- Three solar leads are welded together in a Y. This part keeps water that creeps along a sheath from reaching the weld, for 25 years outdoors.
- Datum: the crossing of the lead axes, in one plane; the branch is 45° off the through lead, and the common lead runs opposite the through lead.
- Sheaths: cross-linked, 5.7 mm across, primed. They end 8 mm out on through and branch, 16 mm out on the common lead.
- Bare strands and weld lie within 5 mm across (branch 4.6 mm).
- Next, a hard thermoplastic body is moulded round it hot. That body is 13.6 mm across at the crossing (branch 12.6), tapering to 11 mm at 28.5 mm out, and needs a wall of its own.
- Load: up to 80 N pull on one lead.
- Volume: 200,000 a year.

Thermoplastics don't bond to a cross-linked sheath, so a moulded body alone leaves a path for water. Self-bonding silicone cures onto the primed sheath, and once cured it doesn't melt when the hot body is moulded over it.

It is moulded in place over the weld, with the tool's steel shutting on the sheaths.

- **Lap:** 8 mm of each sheath. If the bond alone took the full pull, it would see 80 / (π × 5.7 × 8) = 0.56 MPa in shear, which a pull test has to confirm.
- **Thickness:** 7.8 mm across on through and common leads, 7.4 mm on the branch. That gives 1.05 and 0.85 mm over the sheaths and 1.4 mm round the strands, and leaves the hard body at least 1.8 mm of wall.
- **Ends:** the outer edges are rounded by 0.4 mm.

The model, in CadQuery:

```python
"""Splice seal. Self-bonding silicone, cured over the weld and onto the three primed sheaths: the splice's water seal."""

import cadquery as cq

ROOT_R = 0.4
BRANCH_ANGLE = 45
CABLE_D = 5.7  # IEC 62930 solar cable, 4 mm2, cross-linked
ARM_L = 42.5
BARED = (8, 8, 16)
BARE_DS = (5, 4.6, 5)
COAT_DS, COAT_LAP = (7.8, 7.4, 7.8), 8


def lead(heading):
    """The frame of a lead: z runs out along it from the splice, y points up."""
    return cq.Location((0, 0, 0), (0, 0, 1), heading) * cq.Location((0, 0, 0), (1, 0, 0), 90)


LEADS = [lead(180), lead(180 - BRANCH_ANGLE), lead(0)]


def spliced_leads(length=2 * ARM_L):
    """The leads as they lie in the moulds: the sheaths end clear of each other, and only bare strands run on into the weld."""
    leads = cq.Workplane()
    for frame, bared, d in zip(LEADS, BARED, BARE_DS):
        cable = (
            cq.Workplane("XY")
            .circle(d / 2)
            .extrude(bared)
            .faces(">Z")
            .workplane()
            .circle(CABLE_D / 2)
            .extrude(length - bared)
        )
        leads = leads.union(cable.val().moved(frame))
    return leads


def coated_splice():
    coat = cq.Workplane()
    for frame, bared, d in zip(LEADS, BARED, COAT_DS):
        arm = cq.Workplane("XY").circle(d / 2).extrude(bared + COAT_LAP).faces(">Z").edges().fillet(ROOT_R)
        coat = coat.union(arm.val().moved(frame))
    return coat


result = coated_splice().cut(spliced_leads())
```
